This plate clamps a quadcopter's four 5 mm arms from above and is the floor of its electronics bay. Positions are from the centreline, midway between the rotor rows, y aft, all in ± pairs.

- M3 screws from below, which must tighten with no spanner above: (16.5, -52.5), (16, 0), (15.25, -40.75), (15.25, -10.25)
- 2.5 mm dowel tips, standing 1 mm above the arms: (4, -54.5), (19, -34), (4, 1.5), (19, -17)
- M3 standoffs, screwed from below: (14, 19), (12.5, 60)
- Video unit, 33.5 mm square, which runs warm, M2 from below: (12.75, 26.25), (12.75, 51.75)
- Radio receiver, 18 mm wide, at y = 12.5, held by a 2.4 mm cable tie

Motor leads rise 23 mm out on both sides of the front half. Each rear arm brings up to 1.4 N m of bending at the plate's edge. Weight matters. Quantity is 600 a year.

Eight of the screws need a thread where no spanner reaches, so they get press nuts. Those need a sheet soft enough to flow into them, which decides the material: 6061-T6 rather than a harder 7075. The nuts sit on the upper face in 4.2 mm holes, so a tightened screw pulls them further in. An M3 press nut needs 4.8 mm from its centre to the plate's edge, or the edge bulges and grips it less. This sets the outline beside the nuts at (16.5, -52.5) and (16, 0), whose centres lie 4.9 mm from the side edge. With the corners at y = -57.5 and y = -44 further in by 0.8 mm, the first pair would have only 4.1 mm, and with those at y = 3 further in by 0.2 mm, the second would have 4.7 mm.

The plate is 2 mm thick, milled from sheet. The dowels are already located by other pieces, so its holes for them are 2.6 mm and only guide it into place. It stays within 22 mm of the centreline, clear of the motor leads, and narrows behind the arms to about the video unit's width.

Two windows take out weight. The rear one opens the video unit's underside to the air, and its four M2 screws keep metal round them. A 3 mm hole on each side of the receiver passes the cable tie.

CAD program (CadQuery, mm):

```python
"""Middle plate."""

import math
import cadquery as cq

PLATE_T = 2
M3_CLEAR = 3.2
M2_CLEAR = 2.2
PRESS_NUT_HOLE = 4.2
FRONT_ARM_SCREW, REAR_ARM_SCREW = (16.5, -52.5), (16, 0)
FRONT_DOWELS, REAR_DOWELS = [(4, -54.5), (19, -34)], [(4, 1.5), (19, -17)]
DOWEL_PILOT = 2.6
STACK_Y, STACK_PITCH = -25.5, 30.5  # standard 30.5 mm stack
VIDEO_Y = 39
VIDEO_PITCH = 25.5
MID_POST = (14, 19)
TAIL_POST = (12.5, 60)
RECEIVER_Y = 12.5
TIE_X = 9.5
TIE_HOLE = 3


def outline(corners):
    """A closed outline with rounded corners (x, y, radius)."""
    spots = [cq.Vector(x, y) for x, y, _ in corners]
    path = cq.Workplane("XY")
    for k, (at, (_, _, radius)) in enumerate(zip(spots, corners)):
        back, on = (spots[k - 1] - at).normalized(), (spots[(k + 1) % len(spots)] - at).normalized()
        half = math.acos(back.dot(on)) / 2
        reach = radius / math.tan(half)
        start, end = at + back * reach, at + on * reach
        middle = at + (back + on).normalized() * (radius / math.sin(half) - radius)
        path = path.lineTo(start.x, start.y) if k else path.moveTo(start.x, start.y)
        path = path.threePointArc((middle.x, middle.y), (end.x, end.y))
    return path.close()


def both_sides(half):
    """Corners of a shape that is symmetric about x = 0."""
    return half + [(-x, y, r) for x, y, r in reversed(half) if x]


def pairs(*spots):
    return [(side * x, y) for x, y in spots for side in (1, -1)]


def square(pitch, y=0):
    return pairs((pitch / 2, y - pitch / 2), (pitch / 2, y + pitch / 2))


STACK_HOLES, VIDEO_HOLES = square(STACK_PITCH, STACK_Y), square(VIDEO_PITCH, VIDEO_Y)
ARM_SCREWS, POSTS, DOWELS = pairs(FRONT_ARM_SCREW, REAR_ARM_SCREW), pairs(MID_POST, TAIL_POST), pairs(*FRONT_DOWELS, *REAR_DOWELS)


def plate(half, windows, holes):
    """A body plate: half its outline, its windows and its holes by diameter."""
    piece = outline(both_sides(half)).extrude(PLATE_T)
    for window in windows:
        piece = piece.cut(outline(window).extrude(PLATE_T))
    for d, spots in holes.items():
        piece = piece.cut(cq.Workplane("XY").pushPoints(spots).circle(d / 2).extrude(PLATE_T))
    return piece


STACK_WINDOW = both_sides([(7, STACK_Y - 21, 4), (10, STACK_Y - 10, 4), (17.5, STACK_Y, 3), (10, STACK_Y + 10, 4), (7, STACK_Y + 21, 4)])

# the sides keep at least 4.8 from the press nuts' centres, so that the edge doesn't bulge
half = [(21.8, -57.5, 4.5), (20.8, -44, 10), (22, -34, 10), (22, -17, 10), (20.7, 3, 6), (17.5, 10, 8), (18, 23, 8), (16.5, 54, 8), (16.5, 64.5, 3.5), (7, 64.5, 2), (5, 62, 2)]
windows = [STACK_WINDOW, both_sides([(7, 22.5, 3), (12.5, VIDEO_Y, 4), (7, 57, 3)])]

result = plate(half, windows, {PRESS_NUT_HOLE: STACK_HOLES + ARM_SCREWS, M3_CLEAR: POSTS, M2_CLEAR: VIDEO_HOLES, TIE_HOLE: pairs((TIE_X, RECEIVER_Y)), DOWEL_PILOT: DOWELS})
```
